On the moving platform of a picking robot, two 6 mm cables enter the side of a motor housing. Something has to hold them just before they go in, so that their swinging loop doesn't work on the plugs inside.

Datum: platform centre, z up.

- The platform's rear face is flat at y = 46, from z = −7 to 7, with M3 threads at x = ±11, z = 0.
- Between them, at x = 0, sits an air fitting with a 10 mm hexagon, which must stay in place when this part comes off.
- The cables run along y at z = 50, x = ±3.5, and enter the housing at y = 38.

The free loop is about 300 mm long. At 5 g it tugs with some 2 N in any direction. Cables are changed on site, with cable ties as the only consumable. Every gram on the platform costs speed. 200 a year.

A tug of 2 N needs little metal, so this is one strip of 2 mm 5052 sheet, laser cut, bent once and painted.

The foot is 30 mm wide and takes the two M3 screws. A slot 12.5 mm wide, open at the bottom, straddles the air fitting's hexagon, which is 11.5 mm over its corners; the holder lifts off with the fitting still screwed in.

A 16 mm strip rises from the foot and bends outward into a tongue that ends at y = 66. Its top lies at z = 47, so 6 mm cables rest on it at z = 50 and go straight into the housing.

For 10 mm the tongue is waisted to 13 mm, exactly the width of both cables. Two small ties fit there side by side and can't slide off.

The weakest section is through the screw holes, with 10.7 mm of metal left: 2 × 50 / 7.1 = 14 MPa, which is low for this alloy even under endless reversals.

CAD program (build123d, mm):

```python
"""Cable holder."""

import math
from build123d import *

CLEAR = {3: 3.4, 4: 4.5, 5: 5.5, 6: 6.6, 8: 9, 10: 11}
LEAD_IN = 0.5
WRIST_CABLE_D = 6
HOLDER_T, HOLDER_BEND, HOLDER_W, HOLDER_END, HOLDER_NOTCH = 2, 2, 16, 66, 12.5  # grips both cables on the platform
HOLDER_FOOT = 30
HOLDER_FOOT_FROM = -6
HOLDER_FOOT_TO = 12
HOLDER_WAIST = 13
HOLDER_WAIST_L = 10
HOLDER_WAIST_Y = 58
HOLDER_SCREWS = [(-11, 0), (11, 0)]  # M3
PLATFORM_REAR = 46  # the flat for air fitting and cable holder
CAN_HOLE_Z = 50


def outline(corners):
    """A face from corners (x, y) or (x, y, radius)."""
    with BuildSketch(mode=Mode.PRIVATE) as sketch:
        Polygon(*[c[:2] for c in corners], align=None)
        for x, y, radius in [c for c in corners if len(c) > 2 and c[2]]:
            fillet(sketch.vertices().sort_by_distance((x, y, 0))[0], radius)
    face = sketch.sketch.face()
    return face if face.normal_at().Z > 0 else -face


def above(z):
    return Plane.XY.offset(z)


AIR_FACE = Plane((0, PLATFORM_REAR, 0), x_dir=(-1, 0, 0), z_dir=(0, 1, 0))
HOLDER_TOP = CAN_HOLE_Z - WRIST_CABLE_D / 2


def holder_face(top):
    """The foot, which straddles the air fitting, and the strip that rises from it."""
    with BuildSketch(mode=Mode.PRIVATE) as sketch:
        with Locations((0, HOLDER_FOOT_FROM)):
            RectangleRounded(HOLDER_FOOT, HOLDER_FOOT_TO - HOLDER_FOOT_FROM, HOLDER_T, align=(Align.CENTER, Align.MIN))
        Rectangle(HOLDER_W, top, align=(Align.CENTER, Align.MIN))
        fillet([v for v in sketch.vertices() if math.dist((abs(v.X), v.Y), (HOLDER_W / 2, HOLDER_FOOT_TO)) < 0.01], HOLDER_T)
        with Locations((0, -HOLDER_NOTCH / 2)):
            SlotCenterToCenter(HOLDER_NOTCH, HOLDER_NOTCH, rotation=90, mode=Mode.SUBTRACT)
        with Locations(*HOLDER_SCREWS):
            Circle(CLEAR[3] / 2, mode=Mode.SUBTRACT)
    return sketch.sketch


def holder_notches(y):
    """They keep the ties from sliding off the tongue."""
    with BuildSketch(mode=Mode.PRIVATE) as sketch:
        with Locations((0, y)), GridLocations(HOLDER_WAIST + HOLDER_W, 0, 2, 1):
            RectangleRounded(HOLDER_W, HOLDER_WAIST_L, LEAD_IN)
    return sketch.sketch


back, under = PLATFORM_REAR + HOLDER_T, HOLDER_TOP - HOLDER_T
side = [(PLATFORM_REAR, HOLDER_FOOT_FROM), (back, HOLDER_FOOT_FROM), (back, under, HOLDER_BEND), (HOLDER_END, under), (HOLDER_END, HOLDER_TOP), (PLATFORM_REAR, HOLDER_TOP, HOLDER_BEND + HOLDER_T)]
with BuildPart() as holder:
    extrude(Plane.YZ * outline(side), HOLDER_FOOT, both=True)
    extrude(AIR_FACE * holder_face(HOLDER_TOP), HOLDER_END, mode=Mode.INTERSECT)
    extrude(above(under) * holder_notches(HOLDER_WAIST_Y), HOLDER_T, mode=Mode.SUBTRACT)

result = holder.part
```
